A sprung arm in a toy racer needs a fixed stop to rest on, mounted in a 7.8 mm thick frame through a 4.9 mm hole with 6.2 by 0.8 mm recesses in both faces. With the frame's outer face as datum, the arm moves in the layer from 0.2 to 8 mm outside it, its edge lies 2.4 mm from the hole's axis, and it presses on the stop with up to 26 N. The same piece also joins a beam with such a hole to a panel with a cross-shaped socket, 8 mm deep, which is 4.76 mm across with 1.8 mm arms in its innermost 2.9 mm and widens by 1 degree a side toward its mouth, so six are needed a vehicle, 180,000 a year, all fitted and removed by hand.

One end has to snap into a round hole, and the other has to serve as a stop and fit a cross socket. So one half is a split pin and the other a cross-shaped stub, 4.8 mm across. Its arm tips lie 2.4 mm from the axis, just where the moving arm should rest.

The 26 N acts about 4 mm from the root: 26 × 4 / 7.2 mm³ = 14 N/mm² in bending, which acetal carries. Where the shank enters the hole the lever is about 5 mm, but there it is still a whole tube of 9 mm³, and bears 26 × 5 / 9 = 14 N/mm². The slot begins 0.8 mm deeper, where the bending can be nearly as great and the shank is weaker. If the arm pushes across the slot, the two legs have only 2 mm³ together: 26 × 5 / 2 = 65 N/mm², about the yield stress of acetal. So the pin must be fitted with its slot, seen from the end, in line with the arm's push: the legs then have 5.8 mm³, and bear 26 × 5 / 5.8 = 22 N/mm². The cross is the same after a quarter turn, so a tip still meets the arm. The same material lets the split legs spring.

A collar of 5.9 by 0.8 mm fills the recess, so the pin can't be pushed through. Friction ribs of 4.98 mm hold the pin half tight in its hole. The piece is moulded lying down, and one slide forms the 3.1 mm bore of the split end.

The model, in FreeCAD:

```python
"""Axle pin. The stub points up, out of the frame; z = 0 is the top of the collar, 0.1 mm outside the frame's outer face."""

import FreeCAD as App
import Part
from FreeCAD import Vector

GRID = 8
RECESS_H = 0.8
AXLE_D = 4.8
AXLE = (AXLE_D, 1.84)
PIN_D, PIN_BORE, PIN_SLOT, PIN_SLOT_L = 4.8, 3.1, 1.2, 6.2
COLLAR_D = 5.9
LIP_D, LIP_W, LIP_CREST = 5.3, 2.6, 0.1  # a low bead with a ramp on both sides, as a kit comes apart again: each leg gives 0.23, at 2 % of strain
FRICTION_D, FRICTION_BAND, FRICTION_SPAN = 4.98, (1.3, 1.9), (2.2, 6.8)  # four ribs of a friction pin are 0.08 tight in the hole
END_PLAY = 0.1  # by which each face stays inside its cell of the grid


def cross_bar(size, length):
    """A bar with the section of a cross axle, from z = 0 up, with square ends to its arms."""
    diameter, arm = size
    along_x = Part.makeBox(diameter, arm, length, Vector(-diameter / 2, -arm / 2, 0))
    along_y = Part.makeBox(arm, diameter, length, Vector(-arm / 2, -diameter / 2, 0))
    return along_x.fuse(along_y).removeSplitter()


def turned_part(profile):
    """A round solid about z from a profile of (radius, z)."""
    points = [Vector(r, 0, z) for r, z in profile]
    section = Part.Face(Part.makePolygon(points + points[:1]))
    return section.revolve(Vector(0, 0, 0), Vector(0, 0, 1), 360)


def friction_ribs():
    """The four ribs of a friction pin in one hole, which lies from z = 0 up, as two slabs across the pin."""
    (start, end), (near, far), foot = FRICTION_SPAN, FRICTION_BAND, PIN_D / 2 - 0.1
    body = turned_part([(0, start), (foot, start), (FRICTION_D / 2, start + 0.6), (FRICTION_D / 2, end - 0.6), (foot, end), (0, end)])
    return [body.common(Part.makeBox(GRID, far - near, GRID, Vector(-GRID / 2, y, 0))) for y in (-far, near)]


def pin_slot(tip):
    """The slot across the pin, along x, with a round bottom."""
    half = PIN_SLOT / 2
    bottom = tip - PIN_SLOT_L
    left, right = Vector(-GRID, -half, bottom + half), Vector(-GRID, half, bottom + half)
    left_top, right_top = Vector(-GRID, -half, 2 * GRID), Vector(-GRID, half, 2 * GRID)
    outline = Part.Wire([
        Part.makeLine(left_top, left),
        Part.Arc(left, Vector(-GRID, 0, bottom), right).toShape(),
        Part.makeLine(right, right_top),
        Part.makeLine(right_top, left_top),
    ])
    return Part.Face(outline).extrude(Vector(2 * GRID, 0, 0))


def pin_end():
    """The split end of a pin, one hole long, from z = 0 up. Its lips snap into the far recess, and a pull cams them out."""
    tip, shank, lip = GRID - END_PLAY, PIN_D / 2, LIP_D / 2
    crest = tip - RECESS_H + lip - shank  # the back of the lip rises at 45 degrees from the floor of the recess
    lips = turned_part([(0, crest - 0.5), (lip - 0.5, crest - 0.5), (lip, crest), (lip, crest + LIP_CREST), (shank - 0.05, tip), (0, tip)])
    lips = lips.common(Part.makeBox(LIP_W, GRID, 3 * GRID, Vector(-LIP_W / 2, -GRID / 2, -GRID)))
    end = turned_part([(0, 0), (shank, 0), (shank, tip - 0.4), (shank - 0.2, tip), (0, tip)])
    end = end.multiFuse([lips] + friction_ribs()).removeSplitter()
    end = end.cut(Part.makeCylinder(PIN_BORE / 2, 3 * GRID, Vector(0, 0, -GRID)))
    return end.cut(pin_slot(tip)).removeSplitter()


def axle_stub():
    """One hole's length of a cross axle, from z = 0 up."""
    top = GRID - END_PLAY
    diameter, arm = AXLE
    radius = diameter / 2
    envelope = turned_part([(0, 0), (radius, 0), (radius, top + 2 - radius), (2, top), (0, top)])  # lead-in
    envelope = envelope.rotated(Vector(0, 0, 0), Vector(0, 0, 1), 45)  # keeps the seam between the arms
    return envelope.common(cross_bar((GRID, arm), GRID))


collar = Part.makeCylinder(COLLAR_D / 2, RECESS_H, Vector(0, 0, -RECESS_H))
pin = pin_end().rotated(Vector(0, 0, 0), Vector(0, 1, 0), 180)
pin = pin.fuse(collar).removeSplitter()
pin = pin.fuse(axle_stub()).removeSplitter()

result = pin
Part.show(result)
```
